Each header pipe of a transformer's radiators, 88.9 mm outside with a 3.2 mm wall, is open at its outer end and has to be closed for good, oil-tight, from outside. The pipe's end is cut square and stands about 18 mm beyond the last cooling panel. The closure bears up to 0.7 bar of hot oil from within and full vacuum while the unit is filled, stands outdoors within reach of hands, and is needed 480 times a year.

A flat disc laid on the pipe's end is enough. It is 108 mm across, so it overhangs the pipe by 9.5 mm all round. That ledge takes a fillet weld between the disc's back and the pipe, with no bevel to prepare and no fit inside the bore.

The disc is 6 mm thick. Under full vacuum, taken as simply supported on the 82.5 mm bore, it sees 1.24 × 0.1 × (41 / 6)² = about 6 MPa, so pressure doesn't set the thickness.

S235 welds readily to the steel pipe. The discs are cut from plate and need no machining. Tumbling takes the sharp edge off the whole batch at once, which suits 480 small pieces a year that stay within reach of hands. They are painted after welding.

The part in OpenSCAD (millimetres):

```openscad
// Header cap.

$fn = 192;

HEADER_CAP_D = 108;
HEADER_CAP_T = 6;

cylinder(d = HEADER_CAP_D, h = HEADER_CAP_T);
```
